A lever pulls a tilting frame back once per machine cycle; a spring returns the frame. Your piece passes on the pull, and never has to push.

Measure everything from the pin on the lever. There a rod end with a female M6 thread, 14 mm deep, has its mouth at 30 mm, locked by a 3 mm nut. At 82 mm lies the axis of a barrel pressed fast into the frame, 19 mm across, with a 10 mm cross hole. Your piece goes through it. A 5 mm thick washer, tapped M6, bears on the barrel's far side with a 3 mm nut behind it. The washer's place sets where the frame stands at rest and must adjust by 3 mm either way. The barrel tilts with the frame, so the piece swings up to 8° in the hole.

If the frame jams in mid-stroke, the stalled motor pulls with about 560 N; allow three times that near the ends of the stroke. Surroundings are damp, with plant dust. Quantity: 300 a year.

Since it only pulls, a slim stud is enough. It is 86 mm long and 6.35 mm thick, with M6 cut at both ends, turned from free-cutting steel and zinc plated.

One end enters the rod end by 10 mm. The plain middle and the start of the far thread lie in the barrel's 10 mm hole, with 1.8 mm of room all round for the swing. At 8° that takes 9.5 × tan 8° = 1.3 mm at most.

The far thread is 20 mm long and starts inside the barrel, 5.5 mm before the washer's seat. Behind its 2.5 mm relief there are 3 mm of full thread to move the washer inward. Outward, 6.5 mm of thread stand free beyond the nut.

The thinnest sections are the 4.4 mm reliefs: 3 × 560 / 15.2 = 111 MPa, so the stud outlasts a jam.

The model, in build123d:

```python
"""Tilt rod. Z = 0 is the end inside the rod end, 20 mm from the lever's pin; Z runs toward the barrel."""

from build123d import *

T1_5 = 1.52
T3 = 3.04
T5 = 4.76
T6 = 6.35
T8 = 7.94
T10 = 9.53
T13 = 12.7
T16 = 15.88
T19 = 19.05
T25 = 25.4
END_PLAY, PRESS, LEAD_IN = 0.1, 0.02, 0.5
PLAIN, THREAD, GROUND = "plain", "thread", "ground"
RELIEFS = {5: (0.65, 2), 6: (0.8, 2.5), 8: (1, 3.2), 12: (1.3, 3), 16: (1.5, 4)}  # at the end of a thread: depth as DIN 76, width
UNDERCUTS = (0.1, 1), (0.2, 2)  # DIN 509 E, to 10 across and above: depth, width
WASHER_T, SHIM_RING_T = 1.6, 1
BALL_W = 9
ROD_END_L = 30
ROD_ENGAGED = 10
CORD_SLOT_END = -66
NEEDLE_SHAFT_D = 19.95
TUBE_FRONT = -110
NEEDLE_SHIMS = 4
NEEDLE_SHIM_T = 0.5
NEEDLE_SHIM_PACK = NEEDLE_SHIMS * NEEDLE_SHIM_T
HUB_REAR = TUBE_FRONT - END_PLAY - NEEDLE_SHIM_PACK
TAPER_START = HUB_REAR + 1
MOTOR = Vector(39, 158)
WORM_CENTRES = 40
MAIN = Vector(75, MOTOR.Y - WORM_CENTRES)
FRONT_BLOCK_Y = -80
REAR_BLOCK_Y = 106
LONG_ROD_L = 342
ROD_Y = 168
REAR_BLOCK_OUT = REAR_BLOCK_Y + T19
LIMITER_Y = REAR_BLOCK_OUT + SHIM_RING_T
LIMITER_L = 30
LIMITER_END = LIMITER_Y + LIMITER_L
ROD_SEAT_Y = ROD_Y - BALL_W / 2
BALL_PAD_T = 2
CAM = Vector(-124, MAIN.Y)
MITRE_FRONT = 19
MAIN_BLOCK_X, LEFT_BLOCK_X = 118, -135  # inner faces
MAIN_OUT, LEFT_OUT = MAIN_BLOCK_X + T19, LEFT_BLOCK_X - T25
HOOK_X = CORD_SLOT_END
HOOK_SHAFT_D = 7.96
NECK_D = 13
NECK_H = 2.5
JAW_ROLLER_BORE = 3.2
JAW_ROLLER_H = 4
ROLLER_SEAT_D = 3
ROLLER_SEAT_L = 5
HOUSING_X = (-20, 12)
SHOE_Z = -83
SUPPORT_X = HOOK_X + HOUSING_X[0] - T25
TILT_ROD_X = SUPPORT_X - WASHER_T - BALL_W / 2
LEVER_X = TILT_ROD_X - BALL_W / 2 - WASHER_T - T10
TILT_ROLLER_W = 10
TILT_BUSH_BORE = 9
SHORT_ROD_L = 82
TILT_EYE_D = T19
SPRING_GROOVE = (SUPPORT_X - LEFT_BLOCK_X) / 2
SPRING_GROOVE_D = 4
HOLDER_X = HOOK_X + 28
HOLDER_FLANGE, HOLDER_GROOVE = 2, 3
KEEPER_PITCH = T1_5 + T3
HOLDER_GROOVES = [HOLDER_FLANGE + HOLDER_GROOVE / 2 + k * KEEPER_PITCH for k in range(2)]
KEEPER_X, KEEPER_T = HOLDER_X + HOLDER_GROOVES[0] - T1_5 / 2, KEEPER_PITCH + T1_5
FORK_ROOT_X = 26
KEEPER_SEAT_X = KEEPER_X + KEEPER_T + WASHER_T + END_PLAY
GEAR_W = 8
GEAR_X = MAIN_OUT + 1
STAR_X = GEAR_X + GEAR_W + 1
GENEVA_L = 27
CORE = (76, 92, 118)
SPOOL_POST_X = -62
CONE_X = -38
CONE_RIM = 7
CONE_END = CONE_X + 2 * CONE_RIM + CORE[2]
BRAKE_X = -42
PRESSER_CLIP, BRAKE_COLLAR, CLIP_GROOVE = T13 + 2 * END_PLAY, BRAKE_X - END_PLAY - SPOOL_POST_X - T5, 0.75
BRAKE_CLIP, ROD_THREAD_L, NEEDLE_ROD_L = BRAKE_COLLAR + T13 + 2 * END_PLAY, ROD_ENGAGED + 8, LONG_ROD_L - 2 * (ROD_END_L - ROD_ENGAGED)
SHAFTS = {
    "Main shaft": (CAM.X + MITRE_FRONT + 0.5, (17, FRONT_BLOCK_Y + 16.5, GROUND), (18, REAR_BLOCK_OUT - 12.5, GROUND), (17, LIMITER_END - 0.5, GROUND)),
    "Cam shaft": (LEFT_OUT - 22, (16, LEFT_OUT + 1, THREAD), (17, MAIN_OUT + GENEVA_L - 3, GROUND), (16, MAIN_OUT + GENEVA_L + 22, THREAD)),
    "Needle shaft": (TAPER_START, (NEEDLE_SHAFT_D, ROD_SEAT_Y - BALL_PAD_T, GROUND)),
    "Needle rod": (0, (6, ROD_THREAD_L, THREAD), (9, NEEDLE_ROD_L - ROD_THREAD_L), (6, NEEDLE_ROD_L, THREAD)),
    "Tilt shaft": (0.5, (15, T25, GROUND), (T19, LEVER_X - LEFT_OUT), (15.03, LEVER_X + T10 - LEFT_OUT, GROUND)),
    "Tilt rod": (0, (6, ROD_THREAD_L, THREAD), (T6, SHORT_ROD_L - ROD_END_L + ROD_ENGAGED + 4), (6, 86, THREAD)),
    "Tilt eye": (-18, (8.03, 0, GROUND), (TILT_EYE_D, 13)),
    "Tilt roller pin": (-9, (8.03, 0, GROUND), (TILT_BUSH_BORE - 0.05, TILT_ROLLER_W + 4 * END_PLAY, GROUND), (T13, TILT_ROLLER_W + 1.9)),
    "Star shaft": (-5, (T13, 0), (8, STAR_X + T8 - 2 - MAIN_BLOCK_X, GROUND), (8, STAR_X + T8 + 11 - MAIN_BLOCK_X, THREAD)),
    "Holder shaft": (HOLDER_X, (12, FORK_ROOT_X + 8, GROUND), (T16, MAIN_BLOCK_X - 8), (12, GEAR_X + GEAR_W, GROUND)),
    "Knotter hook": (SHOE_Z, (HOOK_SHAFT_D, END_PLAY, GROUND), (NECK_D, NECK_H)),
    "Jaw roller pin": (-0.7, (4.5, 0), (JAW_ROLLER_BORE - 0.05, JAW_ROLLER_H + 2 * END_PLAY, GROUND), (ROLLER_SEAT_D + PRESS / 2, JAW_ROLLER_H + ROLLER_SEAT_L - END_PLAY, GROUND)),
    "Presser shaft": (-15, (5.03, 0, GROUND), (4.96, PRESSER_CLIP), (4, PRESSER_CLIP + CLIP_GROOVE), (4.96, PRESSER_CLIP + 2.5)),
    "Presser stud": (-8, (5, 0, THREAD), (T6, 18), (5, 41, THREAD)),
    "Spring post": (-10, (5, 0, THREAD), (T8, SPRING_GROOVE - 1), (SPRING_GROOVE_D, SPRING_GROOVE + 1), (T8, SPRING_GROOVE + 3)),
    "Keeper screw": (-10, (5, 0, THREAD), (5.95, KEEPER_SEAT_X - KEEPER_X + END_PLAY), (7, KEEPER_SEAT_X - KEEPER_X + 3)),
    "Spool spindle": (-21, (8, 0, THREAD), (12, CONE_END + 14 - SPOOL_POST_X - T5, GROUND)),
    "Brake pivot": (-12, (6, 0, THREAD), (T13, BRAKE_COLLAR), (7.9, BRAKE_CLIP), (6, BRAKE_CLIP + CLIP_GROOVE), (7.9, BRAKE_CLIP + 2.5)),
}


def outline(corners):
    """A polygon; a third number rounds that corner."""
    corners = [tuple(c) for c in corners]
    with BuildSketch() as sketch:
        Polygon(*[c[:2] for c in corners], align=None)
        for c in corners:
            if len(c) > 2 and c[2]:
                fillet(sketch.vertices().sort_by_distance((*c[:2], 0))[0], c[2])
    return sketch.sketch


def turned(profile, mode=Mode.ADD):
    """Revolves (radius, z) corners about Z."""
    revolve(Plane.XZ * outline(profile), Axis.Z, mode=mode)


def lands(name):
    """The steps of a shaft as (diameter, start, end, kind)."""
    z0, *steps = SHAFTS[name]
    return [(d, start, end, *(kind or [PLAIN])) for start, (d, end, *kind) in zip([z0, *[step[1] for step in steps]], steps)]


def land_end(d, kind, z, inward, neighbour):
    """Corners at one end of a step: a lead-in where it is free, a relief where a thread or a ground seat meets a shoulder."""
    if kind == THREAD and neighbour >= d or kind == GROUND and neighbour > d + 0.5:
        depth, width = RELIEFS[d] if kind == THREAD else UNDERCUTS[d > 10]
        return [(d / 2 - depth, z), (d / 2 - depth, z + inward * width), (d / 2, z + inward * width)]
    if neighbour >= d - 1 or neighbour and kind == PLAIN:
        return [(d / 2, z)]
    lead = RELIEFS[d][0] if kind == THREAD else 0.3 if neighbour or d < 6 else LEAD_IN
    return [(d / 2 - lead, z), (d / 2, z + inward * lead)]


def shaft(name):
    steps, profile = lands(name), []
    sizes = [0, *[step[0] for step in steps], 0]
    for (d, start, end, kind), before, after in zip(steps, sizes, sizes[2:]):
        profile += land_end(d, kind, start, 1, before) + land_end(d, kind, end, -1, after)[::-1]
    turned([(0, profile[0][1]), *profile, (0, profile[-1][1])])


name = "Tilt rod"

with BuildPart() as piece:
    shaft(name)

result = piece.part
```
